The torch on a welding robot is live and must be insulated from the robot's tool flange by the part that joins them. The flange's end face is the datum: its outside is a 62 mm spigot, with eight M4 threads on a 56 mm circle and, midway between two of them, a 4 mm dowel that stands out by 5 mm at a radius of 28 mm. A fixed plate lies 9 mm behind this face. Twelve M3 screw heads stand 3 mm out of the plate on an 87 mm circle, and two M5 heads stand 5 mm out of it, 52 mm from the axis. The torch's mount is 86 mm across, with eight M4 clearance holes on a 77 mm circle, half a pitch from the flange's, and its screws enter from the torch's side. A 22 mm cable passes through the middle, in a loose bush that lines the flange as far as its end face; the bush is 43.9 mm outside and 38 mm inside, and the part has to keep it in. A 5 mm gauge key has to find a notch 43.5 mm from the axis, 15° from the dowel, clockwise as seen from the torch. The joint bears a tilt of 14 N m and a torque of 8 N m, near the arc's heat. 400 a year.

The joint needs an insulator that stays stiff when warm, so I choose phenolic laminate, milled from sheet so that every screw presses square to the plies. Threads in laminate would split it, and there are none.

The disc is 88 mm across and 15 mm thick. A recess of 62 mm, 5 mm deep, centres it on the spigot and leaves 4 mm to the fixed plate, but only 1 mm to the plate's twelve M3 screw heads, which lie over the disc's rim. The two M5 heads clear the rim by 3.7 mm. The bore is 38 mm, like the bush's, so the disc shuts the bush in.

The flange's screws sit on washers in counterbores 5 mm deep. With a washer of 0.8 mm and a button head of 2.2 mm, they end 2 mm short of the live mount. The tilt adds only 14 / (8 × 0.028 / 2) = 125 N to a screw.

The mount's screws go into nuts in slots 7.2 mm wide and 8 mm deep, whose sides keep the nuts from turning. About 4 mm of laminate parts each slot from the spigot. A dowel hole and the notch for the gauge key fix the angle.

The part in FreeCAD (millimetres):

```python
"""Torch adapter. Insulates the torch from the flange; the heads of its screws lie 2 short of the torch's mount. It has no threads: washers and nuts press square to its plies.
The flange's end face is at z = -98, and the torch lies below it."""

import math
import FreeCAD as App
import Part
from FreeCAD import Vector

FLANGE_Z = -98  # the flange's end face
DRILL_POINT = 140
CLEARANCE = 4.5  # M4


def polar(r, angle):
    return r * math.cos(math.radians(angle)), r * math.sin(math.radians(angle))


def circle_of(count, d, start=0):
    return [polar(d / 2, start + 360 * k / count) for k in range(count)]


def lathed(profile):
    """A profile of (diameter, z), revolved about the z axis."""
    points = [Vector(d / 2, 0, z) for d, z in profile]
    face = Part.Face(Part.makePolygon(points + points[:1]))
    return face.revolve(Vector(0, 0, 0), Vector(0, 0, 1), 360)


def notch(length, depth, width):
    """Milled down from the origin along x, with round ends."""
    r = width / 2
    edges = [
        Part.LineSegment(Vector(0, -r, 0), Vector(length, -r, 0)).toShape(),
        Part.Arc(Vector(length, -r, 0), Vector(length + r, 0, 0), Vector(length, r, 0)).toShape(),
        Part.LineSegment(Vector(length, r, 0), Vector(0, r, 0)).toShape(),
        Part.Arc(Vector(0, r, 0), Vector(-r, 0, 0), Vector(0, -r, 0)).toShape(),
    ]
    return Part.Face(Part.Wire(edges)).extrude(Vector(0, 0, -depth))


def turned(shape, angle):
    return shape.rotated(Vector(0, 0, 0), Vector(0, 0, 1), angle)


GAUGE_KEY = 5
J6_GAUGE = 105, 43.5  # where the notch for the gauge key lies: angle and radius
TOOL_SPIGOT = 62
TOOL_SPOTS = circle_of(8, 56, 22.5)
TOOL_DOWEL = (0, 28)
BUSH_BORE = 38
ADAPTER_Z, ADAPTER_D = (FLANGE_Z - 10, FLANGE_Z + 5), 88
SENSOR_SCREWS, SENSOR_CIRCLE = 8, 77  # of the torch's mount
SENSOR_SPOTS = circle_of(SENSOR_SCREWS, SENSOR_CIRCLE)
M4_WASHER, M4_NUT, NUT_SUNK = (4.3, 9, 0.8), (4, 7, 3.2), 8  # ISO 7089 and ISO 4032
ADAPTER_PROFILE = [(BUSH_BORE, ADAPTER_Z[0]), (ADAPTER_D - 1, ADAPTER_Z[0]), (ADAPTER_D, ADAPTER_Z[0] + 0.5), (ADAPTER_D, ADAPTER_Z[1] - 0.5), (ADAPTER_D - 1, ADAPTER_Z[1]),
                   (TOOL_SPIGOT + 1, ADAPTER_Z[1]), (TOOL_SPIGOT, ADAPTER_Z[1] - 0.5), (TOOL_SPIGOT, FLANGE_Z), (BUSH_BORE, FLANGE_Z)]

ADAPTER_HOLES = []
for x, y in TOOL_SPOTS:
    base = Vector(x, y, ADAPTER_Z[0])
    ADAPTER_HOLES.append(Part.makeCylinder(CLEARANCE / 2, FLANGE_Z - ADAPTER_Z[0], base))
    ADAPTER_HOLES.append(Part.makeCylinder((M4_WASHER[1] + 0.5) / 2, 5, base))

SENSOR_HOLES = [Part.makeCylinder(CLEARANCE / 2, ADAPTER_Z[1] - ADAPTER_Z[0], Vector(x, y, ADAPTER_Z[0])) for x, y in SENSOR_SPOTS]

NUT_POCKET = notch(4, NUT_SUNK, M4_NUT[1] + 0.2).translated(Vector(-2, SENSOR_CIRCLE / 2, ADAPTER_Z[1]))
NUT_POCKETS = [turned(NUT_POCKET, 360 * k / SENSOR_SCREWS) for k in range(SENSOR_SCREWS)]  # their sides keep the nuts from turning

ADAPTER_NOTCH = turned(notch(5, 6, GAUGE_KEY).translated(Vector(J6_GAUGE[1], 0, ADAPTER_Z[1])), J6_GAUGE[0])

point = 2 / math.tan(math.radians(DRILL_POINT / 2))
ADAPTER_DOWEL = lathed([(0, 0), (0, -6 - point), (4, -6), (4, 0)]).translated(Vector(*TOOL_DOWEL, FLANGE_Z))

adapter = lathed(ADAPTER_PROFILE)
adapter = adapter.cut(ADAPTER_HOLES + SENSOR_HOLES + [ADAPTER_DOWEL, ADAPTER_NOTCH] + NUT_POCKETS)

result = adapter.removeSplitter()
Part.show(result)
```
